- Clamps a socket tower's sleeve to a worktop from below, tightened by hand.
- Datum: the underside of the sleeve's flange. The worktop's underside lies 12 to 47 mm below it, and the sleeve ends at 70.5 mm.
- Sleeve: ABS, 99.4 mm over the crests. It has one right-hand helical groove, pitch 6 mm, 1.8 mm wide at the crest, 1.5 mm deep, flanks at 12 degrees.
- Worktop: wood or laminate, up to 45 mm thick, with a 100 mm hole. Between it and the flange lies a sponge gasket, 3 mm thick as cut and about 2 mm when clamped.
- Load: about 450 N of clamping force, for years, from a hand torque of 10 N·m.
- It must not work loose when the tower is pulled up and pushed down.
- Room: 140 mm across.
- The maker has no unscrewing moulds.
- 30,000 a year, indoors.

An inside thread of several turns would need an unscrewing core, so I give the nut a single turn, 0.95 of a circle. It reaches 1.2 mm into the groove. Where it meets the sleeve's crests it is 1.4 mm thick, so about 415 mm2 carry 450 N in shear, 1.1 MPa. ABS holds that lastingly. Below the turn the bore is opened out, so that the core forming its lower flank draws straight down.

A flange of 60.2 mm radius bears about 10 mm beyond the edge of the hole. Four lugs stand out from it to 127 mm across, each with a tapered pip 1.5 mm high that bites into the wood and stops the nut backing off.

For the hand there are 30 mm of height and 18 upright ribs, drafted the way the mould opens. The wall between them thins from about 3 mm under the flange to 1.6 mm at the lower edge.

The part in CadQuery (millimetres):

```python
"""Ring nut. z = 0 is the sleeve's rim, 3.5 above the underside of its flange, and z points up.
The nut is drawn screwed right up to the uncompressed gasket, without a worktop."""

from math import radians, tan
import cadquery as cq

PLAY = 0.3
SLEEVE_R = 49.7
FLANGE_T = 3.5
PITCH = 6
THREAD_Z = -77.3
GROOVE_W, GROOVE_DEPTH, FLANK = 1.8, 1.5, 12
GASKET_T = 3
NUT_TOP, NUT_H, NUT_R, NUT_FLANGE_R, NUT_FLANGE_T = -FLANGE_T - GASKET_T, 30, 53, 60.2, 3
NUT_RIBS, NUT_RIB_D, NUT_RIB_AT = 18, 4.2, 5
LUGS_AT, LUG_R, LUG_D = (-155, -75, 25, 105), 58.8, 9
RIDGE_Z, RIDGE_TURN = THREAD_Z + 9 * PITCH, 0.95  # one turn, for a mould without an unscrewing core


def pin(d, start, end, draft, at=(0, 0)):
    """A drafted boss or core pin, d across at its start."""
    way = cq.Vector(0, 0, 1 if end > start else -1)
    length = abs(end - start)
    return cq.Solid.makeCone(d / 2, d / 2 - length * tan(radians(draft)), length, cq.Vector(*at, start), way)


def turned(points):
    return cq.Workplane("XZ").polyline(points).close().revolve(360, (0, 0, 0), (0, 1, 0))


def coil(points, z, turns=1):
    """A section (r, z) swept along the thread's helix."""
    path = cq.Wire.makeHelix(PITCH, PITCH * turns, SLEEVE_R, center=cq.Vector(0, 0, z))
    return cq.Workplane("XZ").polyline([(r, z + h) for r, h in points]).close().sweep(path, isFrenet=True)


def thread_section(r0, r1, play=0):
    half = lambda r: GROOVE_W / 2 - play + (r - SLEEVE_R) * tan(radians(FLANK))
    return [(r0, -half(r0)), (r1, -half(r1)), (r1, half(r1)), (r0, half(r0))]


def under_ridge(radius):
    """The drafted room under the nut's turn of thread."""
    return coil([(SLEEVE_R - 4, -PITCH - 1), (radius + 0.15, -PITCH - 1), (radius, 0), (SLEEVE_R - 3, 0)], RIDGE_Z, RIDGE_TURN)


bore, under, end = SLEEVE_R + PLAY, NUT_TOP - NUT_FLANGE_T, NUT_TOP - NUT_H
bands = [(NUT_R - 0.25 * k - step, z) for k, z in enumerate((under - 5, under - 13)) for step in (0.1, 0.22)]
nut = turned([(bore + 0.2, NUT_TOP), (NUT_FLANGE_R - 0.05, NUT_TOP), (NUT_FLANGE_R, under), (NUT_R, under), *bands, (NUT_R - 0.7, end),
              (bore + 0.75, end), (bore + 0.5, RIDGE_Z - 0.3), (bore - 0.05, RIDGE_Z - 0.3)])
nut = nut.cut(under_ridge(bore + 0.15))

rib = pin(NUT_RIB_D, under, end, draft=1)
nut = nut.union(
    cq.Workplane("XY")
    .polarArray(NUT_R + 0.3, NUT_RIB_AT, 360, NUT_RIBS)
    .eachpoint(lambda loc: rib.moved(loc), True)
)

lug = cq.Workplane(obj=pin(LUG_D, under, NUT_TOP, draft=2, at=(LUG_R, 0)))
pip = cq.Workplane(obj=pin(2.8, NUT_TOP, NUT_TOP + 1.5, draft=20, at=(LUG_R + 2.6, 0)))
for angle in LUGS_AT:  # the pips bite into the worktop's underside
    nut = nut.union(lug.rotate((0, 0, 0), (0, 0, 1), angle))
    nut = nut.union(pip.rotate((0, 0, 0), (0, 0, 1), angle))

notch = cq.Workplane("XY").box(8, 8, 4).translate((NUT_R, 0, end))
nut = nut.cut(notch.rotate((0, 0, 0), (0, 0, 1), LUGS_AT[0] - 8))
nut = nut.union(coil(thread_section(SLEEVE_R - GROOVE_DEPTH + PLAY, bore + 0.7, 0.2), RIDGE_Z, RIDGE_TURN))

result = nut
```
